We need the scale face of a pressure gauge: 0 to 1 MPa in steps of 0.02 MPa, on a circle at least 70 mm across, readable on a shaking pump.

Angles run anticlockwise from 3 o'clock. The pointer turns clockwise, 270 degrees for 1 MPa, from a true zero at 225 degrees. A stop pin holds it at 221 degrees when there is no pressure, and the zero mark belongs there. The pointer is 38 mm long.

The face lies on a flat plate with two M1.6 threads, 6.2 mm left and right of the centre and 22.5 mm below it. These carry it alone, so keep it light. A shaft 2.45 mm thick turns at the centre. The stop pin has a 1.5 mm shank, 31 mm out at 223.6 degrees.

The case wall is 48.8 mm from the centre, and the view is open to 47.5 mm; no edge should show. The face may lie in glycerine for years, at -60 to +60 °C. 60,000 a year.

A disc of 5052-H32 aluminium, 0.8 mm thick, weighs about 5,840 mm³ x 2.68 g/cm³ = 16 g. In brass it would be 50 g, all hanging on two small screws. It is pierced and blanked in a press and painted white.

At 96.4 mm across it clears the case wall by 0.6 mm and hides its edge behind the 95 mm view.

The ticks end on a circle 82.6 mm across, where one step of 5.4 degrees is 3.9 mm. Short ones start 36.8 mm out, so the pointer's tip overlaps them by 1.2 mm. Longer ticks mark the odd tenths of a MPa and bold ones the even tenths. All are engraved 0.24 mm deep and filled with ink.

Zero is a double tick at 221 degrees. The 0.02 MPa tick is only 1.4 degrees away and runs into it. I accept a poor reading there.

The scale has no figures or unit yet; these must still be printed on.

CAD program (FreeCAD, mm):

```python
"""Dial."""

import FreeCAD as App
import Part
from FreeCAD import Vector
from math import cos, radians, sin

DIAL_R = 48.2
DIAL_T = 0.8
DIAL_SCREWS = [(-6.2, -22.5), (6.2, -22.5)]
DIAL_HOLE = 1.7
SCALE_R, SWEEP, DIVISIONS, REST, ZERO_SPLIT = 41.3, 270, 50, 221, 0.8
TICK_W, TICK_DEPTH, SHORT_TICK, LONG_TICK, BOLD_L, BOLD_W = 0.5, 0.24, 4.5, 7, 4.5, 1.4
HUB_SEAT_D = 4
PIN_D, PIN_R, PIN_ANGLE = 1.5, 31, REST + 2.6
PAINT_PLAY = 0.15


def polar(r, angle):
    return Vector(r * cos(radians(angle)), r * sin(radians(angle)), 0)


def ticks():
    """(angle, middle radius, length, width) of each mark of the scale."""
    marks = [(REST, SCALE_R - SHORT_TICK - BOLD_W / 2, BOLD_W, 5)]  # the zero band, under a double tick
    for k in range(DIVISIONS + 1):
        angle = 90 + SWEEP / 2 - SWEEP * k / DIVISIONS if k else REST
        length = LONG_TICK if k % 10 == 5 else SHORT_TICK
        marks += [(angle + side, SCALE_R - length / 2, length, TICK_W) for side in ([0] if k else [-ZERO_SPLIT, ZERO_SPLIT])]
        if k % 10 == 0:
            marks.append((angle, SCALE_R - length + TICK_W - BOLD_L / 2, BOLD_L, BOLD_W))
    return marks


def rectangle(length, width, z):
    x, y = length / 2, width / 2
    return Part.makePolygon([Vector(-x, -y, z), Vector(x, -y, z), Vector(x, y, z), Vector(-x, y, z), Vector(-x, -y, z)])


def groove(length, width):
    top = rectangle(length, width, 0)
    bottom = rectangle(length - 2 * TICK_DEPTH, width - 2 * TICK_DEPTH, -TICK_DEPTH)  # 45 degree walls
    return Part.makeLoft([bottom, top], True, True)


dial = Part.makeCylinder(DIAL_R, DIAL_T)
holes = [Part.makeCylinder(HUB_SEAT_D / 2, DIAL_T)]
holes += [Part.makeCylinder(DIAL_HOLE / 2, DIAL_T, Vector(x, y, 0)) for x, y in DIAL_SCREWS]
holes.append(Part.makeCylinder((PIN_D + PAINT_PLAY) / 2, DIAL_T, polar(PIN_R, PIN_ANGLE)))
dial = dial.cut(holes)

grooves = []
for angle, r, length, width in ticks():
    mark = groove(length, width)
    mark.translate(Vector(r, 0, DIAL_T))
    mark.rotate(Vector(0, 0, 0), Vector(0, 0, 1), angle)
    grooves.append(mark)
dial = dial.cut(grooves).removeSplitter()

result = dial
Part.show(result)
```
